Outer skin of a centrifuge's hinged lid. Millimetres: x from the lid's middle, y rearward from the rotor axis, z up from the lid's underside.
- Hinges: two leaves lie against the rear at y 202. M4 screws at x ±91.5, ±135.5, z 16 pass into a steel frame stitch-welded inside, which takes the hinge and gas-spring forces.
- Earth stud: M4, rear, x -60, z 16.
- Gas spring: its screw, with a 13 mm head, is driven into the frame from the left, at y 134, z 12.
- Filling: liner and core, together 28 high; liner x ±186, y -218.5 to 200.
- Latch brackets, 80 x 36, are spot-welded to the top's inside at x ±126.5, y -184.
- A mat on the deck begins at x 191.
- Load: a 500 N upward pull anywhere along the front edge, with the latches holding.
- Users grip the front edge bare-handed; wiped with 70% ethanol.
- 600 a year.

Hinge and gas-spring forces go into the inner frame, so the skin has to cover the filling and carry a pull at its front edge to the latch brackets. A shallow tray of 1.52 mm DC01 does this, laser-cut and bent from one blank. Bare, it would rust under the wet wipes, so it is painted once the brackets and the frame are welded in, all but the earth stud and its seat.

It is 29.5 mm high, which leaves the 28 mm that liner and core need. The sides stand at x ±188: 0.5 mm outside the liner and 3 mm from the mat.

The front wall leans back 14 mm over its height. At its foot the sheet turns under for 28 mm and ends 0.5 mm from the liner. Along the front the hand therefore meets a bend and not a cut edge, and the fold stiffens the front between the brackets. At the two front corners it also meets the sides' cut edges, whose lower corners, if left sharp, would stand about 2.6 mm proud of the bend. They are therefore rounded to the bend's own outer radius of 3 mm and lie flush with it, and all edges of the blank are deburred before bending. How far it gives under 500 N is to be tested.

A 14 mm hole in the left side lets the gas spring's 13 mm screw head through to the frame. The hinge holes are 4.5 mm for M4. The corners keep the small reliefs that the bends need.

CAD program (FreeCAD, mm):

```python
"""Lid shell."""

import math

import FreeCAD as App
import Part
from FreeCAD import Vector

X, Y, Z = Vector(1, 0, 0), Vector(0, 1, 0), Vector(0, 0, 1)
SHEET = 1.52
RELIEF = 0.5
CLEAR = {3: 3.4, 4: 4.5, 5: 5.5, 6: 6.6, 8: 9}
LID_HALF = 188
LID_REAR = 202
LID_FRONT = -247
LID_BEVEL = 14
LID_LIP = 28
LINER_T, CORE_T = 3, 25
LID_H = LINER_T + CORE_T + SHEET
HINGE_X = 113.5
HINGE_SCREWS = [s * HINGE_X + d for s in (-1, 1) for d in (-22, 22)]
LEAF_Z = 16
STRUT_TOP_Y = 134
STRUT_TOP_Z = 12
BOND_X = -60


def outline(points, radii):
    """A face through the points, each corner rounded by its radius (0 keeps it sharp)."""
    ends, arcs = [], []
    for k, (p, r) in enumerate(zip(points, radii)):
        if not r:
            ends.append((p, p))
            arcs.append(None)
            continue
        u = (points[k - 1] - p).normalize()
        v = (points[(k + 1) % len(points)] - p).normalize()
        half = u.getAngle(v) / 2
        start = p + u * (r / math.tan(half))
        end = p + v * (r / math.tan(half))
        middle = p + (u + v).normalize() * (r / math.sin(half) - r)
        ends.append((start, end))
        arcs.append(Part.Arc(start, middle, end).toShape())
    edges = []
    for k, arc in enumerate(arcs):
        edges.append(Part.LineSegment(ends[k - 1][1], ends[k][0]).toShape())
        if arc:
            edges.append(arc)
    return Part.Face(Part.Wire(edges))


def strip(points, t, normal):
    """The section of a bent sheet that lies to the left of points, seen against normal.

    All bends turn left, with an inner radius of t.
    """
    lefts = [normal.cross(b - a).normalize() for a, b in zip(points, points[1:])]
    inner = [p + (m + n) * (t / (1 + m.dot(n))) for p, m, n in zip(points, lefts[:1] + lefts, lefts + lefts[-1:])]
    bends = len(points) - 2
    return outline(points + inner[::-1], [0] + [2 * t] * bends + [0, 0] + [t] * bends + [0])


def block(x0, x1, y0, y1, z0, z1):
    return Part.makeBox(x1 - x0, y1 - y0, z1 - z0, Vector(x0, y0, z0))


def drill(points, way, d, depth):
    return [Part.makeCylinder(d / 2, depth, Vector(*p), way) for p in points]


def front(z):
    return LID_FRONT + LID_BEVEL * z / LID_H


corner, top = 2 * SHEET + RELIEF, LID_H - 2 * SHEET - RELIEF
nose = LID_FRONT + LID_BEVEL + 2.5
side = [(LID_FRONT, 0), (LID_REAR, 0), (LID_REAR, top), (LID_REAR - corner, top), (LID_REAR - corner, LID_H + 1), (nose, LID_H + 1), (nose, top), (front(top), top)]

# Top sheet with its rear flange, sloping front and lip
x0 = -LID_HALF + SHEET + RELIEF
profile = [(LID_REAR, 0), (LID_REAR, LID_H), (front(LID_H), LID_H), (LID_FRONT, 0), (LID_FRONT + LID_LIP, 0)]
shell = strip([Vector(x0, y, z) for y, z in profile], SHEET, X).extrude(X * (-2 * x0))
shell = shell.cut([block(x - corner, x + corner, LID_FRONT, LID_REAR, top, LID_H) for x in (-LID_HALF, LID_HALF)])

# Side flanges, their lower front corners rounded flush with the bend, for the hand
profile = [(LID_HALF, 0), (LID_HALF, LID_H), (-LID_HALF, LID_H), (-LID_HALF, 0)]
flanges = strip([Vector(x, LID_REAR, z) for x, z in profile], SHEET, -Y).extrude(Y * (LID_FRONT - LID_REAR))
side_face = outline([Vector(-LID_HALF, y, z) for y, z in side], [2 * SHEET] + [0] * (len(side) - 1))
flanges = flanges.common(side_face.extrude(X * (2 * LID_HALF)))
shell = shell.fuse(flanges).removeSplitter()

holes = drill([(x, LID_REAR, LEAF_Z) for x in HINGE_SCREWS], -Y, CLEAR[4], SHEET)
holes += drill([(BOND_X, LID_REAR, LEAF_Z)], -Y, 4, SHEET)
holes += drill([(-LID_HALF, STRUT_TOP_Y, STRUT_TOP_Z)], X, 14, SHEET)  # for the strut's screw
shell = shell.cut(holes)

result = shell
Part.show(result)
```
